This is the face half of a patient's hand control. Datum: the cord end, and the joint plane with the rear half. That half's rim is 168 long, 46 wide at the cord end and 62 at the other, with corner radii of 16 and 13. The circuit board, 1.6 thick, lies on the joint plane. Tapping screws 2.9 × 9.5 come through it from behind at (34,±15) and (148,±19) and reach about 6 mm in. A display module 33.5 × 35.5 × 4 sits centred at 122, showing an area of 16 × 31. A stick-on keypad, 64 × 32 and 0.9 thick, is centred at 68, and its tail goes to the board at 44. The cord's bush needs an 8 mm hole on the joint plane. When hung up, the face lies against a flat metal band that mustn't press a key. It gets wiped and sometimes dropped. 200 a year, no tooling money.

Without tooling money a mould is out, so the shell is printed in PA12 powder, then smoothed and painted. Nylon is tough enough for drops. Walls are 2.2 mm.

The face is 11 mm from the joint plane. Wall and display take 6.2 of that, and 4.8 remains for leads in front of the board.

The keypad lies in a recess 65 × 33 and 2 deep. The keys end 1.1 mm below the face, so a flat band can't touch them. The wall is carried round behind the recess to keep its thickness. A slot 18 × 2 lets the tail through, and the display has a 16 × 31 window.

Four bosses end at the joint plane, under the board, with tapered pilot holes 6.5 deep for the screws. Half of the cord's hole is cut in the end wall. The face's edge is rounded by 4 mm for the hand.

The model, in CadQuery:

```python
"""Control front."""

import math
import cadquery as cq

CONTROL_L, CONTROL_WIDTHS, CONTROL_FRONT, CONTROL_WALL, CONTROL_DRAFT = 168, (46, 62), 11, 2.2, 2
CONTROL_SCREWS = [(x, side * y) for x, y in ((34, 15), (148, 19)) for side in (-1, 1)]
DISPLAY_X, DISPLAY_WINDOW, KEYPAD_X, KEYPAD_L, KEYPAD_W, TAIL_SLOT_X = 122, (16, 31), 68, 64, 32, 44
KEYPAD_SINK, KEYPAD_PLAY, KEYPAD_CORNER, CONTROL_PILOT = 2, 0.5, 3, 6.5  # the keys lie 1.1 under the face, so that the flat band can't press them
KEYPAD_FLOOR = KEYPAD_SINK - CONTROL_FRONT
CORD_PORT_D = 8


def control_outline(inset, z):
    """The tapering plan with its rounded corners, as a wire at height z."""
    x0, x1 = inset, CONTROL_L - inset
    y0, y1 = (width / 2 - inset for width in CONTROL_WIDTHS)
    slope = math.atan2(y1 - y0, x1 - x0)
    # from each corner to where its arc begins
    t0 = (16 - inset) * math.tan(math.pi / 4 - slope / 2)
    t1 = (13 - inset) * math.tan(math.pi / 4 + slope / 2)
    c, s = math.cos(slope), math.sin(slope)
    return (
        cq.Workplane("XY", origin=(0, 0, z))
        .moveTo(x0, t0 - y0)
        .lineTo(x0, y0 - t0)
        .tangentArcPoint((x0 + t0 * c, y0 + t0 * s), relative=False)
        .lineTo(x1 - t1 * c, y1 - t1 * s)
        .tangentArcPoint((x1, y1 - t1), relative=False)
        .lineTo(x1, t1 - y1)
        .tangentArcPoint((x1 - t1 * c, t1 * s - y1), relative=False)
        .lineTo(x0 + t0 * c, -y0 - t0 * s)
        .tangentArcPoint((x0, t0 - y0), relative=False)
        .close()
        .val()
    )


def control_skin(wall):
    """The front half's outer body, or with a wall its room."""
    depth = CONTROL_FRONT - wall
    wires = [control_outline(wall + z * math.tan(math.radians(CONTROL_DRAFT)), -z) for z in (0, depth)]
    return cq.Workplane(obj=cq.Solid.makeLoft(wires, True)).faces("<Z").edges().fillet(4 - wall)


def control_bosses():
    origin, down = cq.Vector(0, 0, 0), cq.Vector(0, 0, -1)
    boss = cq.Solid.makeCone(3, 3.5, 30, origin, down).cut(cq.Solid.makeCone(1.2, 1.1, CONTROL_PILOT, origin, down))
    return (
        cq.Workplane("XY")
        .pushPoints(CONTROL_SCREWS)
        .eachpoint(lambda loc: boss.moved(loc), combine=True)
        .intersect(control_skin(CONTROL_WALL / 2))
    )


def keypad_well(wall):
    """The recess in which the keypad lies, or with a wall the pad behind it."""
    more = KEYPAD_PLAY + wall
    return (
        cq.Workplane("XY", origin=(KEYPAD_X, 0, -CONTROL_FRONT))
        .rect(KEYPAD_L + 2 * more, KEYPAD_W + 2 * more)
        .extrude(KEYPAD_SINK + wall)
        .edges("|Z")
        .fillet(KEYPAD_CORNER + more)
    )


cord_notch = cq.Workplane("YZ").circle(CORD_PORT_D / 2).extrude(2 * CONTROL_WALL, both=True)
window = cq.Workplane("XY", origin=(DISPLAY_X, 0, -CONTROL_FRONT)).box(*DISPLAY_WINDOW, 2 * CONTROL_WALL + 0.2)
tail_slot = cq.Workplane("XY", origin=(TAIL_SLOT_X, 0, KEYPAD_FLOOR)).box(2, 18, 2 * CONTROL_WALL + 0.2)

result = (
    control_skin(0)
    .cut(control_skin(CONTROL_WALL))
    .union(keypad_well(CONTROL_WALL))
    .union(control_bosses())
    .cut(cord_notch)
    .cut(window)
    .cut(keypad_well(0))
    .cut(tail_slot)
)
```
